This pulley drives a tape take-up reel through a slipping clutch, and passes the drive on to a second reel.

The datum is the end face of the shaft's bearing housing. The shaft is 12 mm, stainless, and ends at 25.2 mm. Two 4 mm round belts run at 11 and 22 mm. The one at 22 mm comes from a pulley of 22 mm pitch radius, which feeds 360 mm of tape a turn. The reel's bare hub is 100 mm across and must always try to wind faster than that.

The clutch has two 20 mm friction washers, 1 mm thick, one on each side of the pulley; the first lies on the inner ring of the shaft's bearing, which is flush with the datum and turns with the shaft. Outside the second come a wave spring, 18 mm across and 1.2 mm thick as fitted, and an 18 mm end washer held against the shaft's end by an M6 screw. The spring gives 65 N; slip is at 0.25 N m. The belts load the pulley sideways with up to 60 N. 100 a year, no lubrication.

The bare hub sets the size. It winds 314 mm a turn, so the pulley must turn at least 360 / 314 = 1.15 times as fast as its driver, and its pitch radius may be 19.2 mm at most. At 18 mm the hub winds 384 mm. Both grooves have this radius.

The clutch stack fixes the clamped length: 25.2 less the spring and two washers leaves 22 mm, from 1 to 23 mm. The outer belt lies at 22 mm and would hang over that edge. The rim therefore runs on to 29 mm, with a 21 mm recess, 6 mm deep, that takes washer, spring and end washer. Between recess and groove bottom 5.5 mm of wall remain.

The bore is 12.1 mm, because the pulley must turn on the shaft whenever the clutch slips. Acetal does that dry on stainless steel; 60 N over a 22 mm long bore is about 0.2 MPa on average, and less than 1 MPa at its outer end.

It is turned from bar: grooves, bore and recess share one axis.

CAD program (CadQuery, mm):

```python
"""Reel pulley. It runs loose on the take-up shaft, between the two friction washers of the clutch.

The shaft lies along z. The datum, the housing's end face, is at z = -22, and the brief's distances run from it toward -z.
"""

import cadquery as cq

RUNNING = 0.1
BEARINGS = {6000: (10, 15.1, 26, 8), 6001: (12, 17.1, 28, 8), 6900: (10, 13.8, 22, 6), 7001: (12, 17.1, 28, 8)}  # bore, inner ring, outside, width
HOUSING = (50, 22)
CORD, OPEN_BELT_X, CROSSED_BELT_X, REEL_PULLEY_X = 4, -44, -33, -51
REEL_PULLEY_R = 18
CLUTCH_X = -45
FRICTION_WASHER = (20, 1, 12.2)


def turned(*profile):
    """A revolve about z of (diameter, z) corners."""
    return (
        cq.Workplane("XZ")
        .polyline([(d / 2, z) for d, z in profile])
        .close()
        .revolve(360, (0, 0, 0), (0, 1, 0))
    )


def cord_groove(radius, z):
    return (
        cq.Workplane("XZ")
        .moveTo(radius, z - CORD / 2)
        .lineTo(radius + CORD, z - CORD / 2)
        .lineTo(radius + CORD, z + CORD / 2)
        .lineTo(radius, z + CORD / 2)
        .threePointArc((radius - CORD / 2, z), (radius, z - CORD / 2))
        .close()
        .revolve(360, (0, 0, 0), (0, 1, 0))
    )


outside, bore, end, recess = 2 * REEL_PULLEY_R + 2, BEARINGS[6001][0] + RUNNING, -HOUSING[1] - FRICTION_WASHER[1], FRICTION_WASHER[0] + 1
pulley = turned((recess, REEL_PULLEY_X), (outside - 1, REEL_PULLEY_X), (outside, REEL_PULLEY_X + 0.5), (outside, end - 0.5), (outside - 1, end), (bore, end), (bore, CLUTCH_X), (recess, CLUTCH_X))
for x in (OPEN_BELT_X, CROSSED_BELT_X):
    pulley = pulley.cut(cord_groove(REEL_PULLEY_R, x))

result = pulley
```
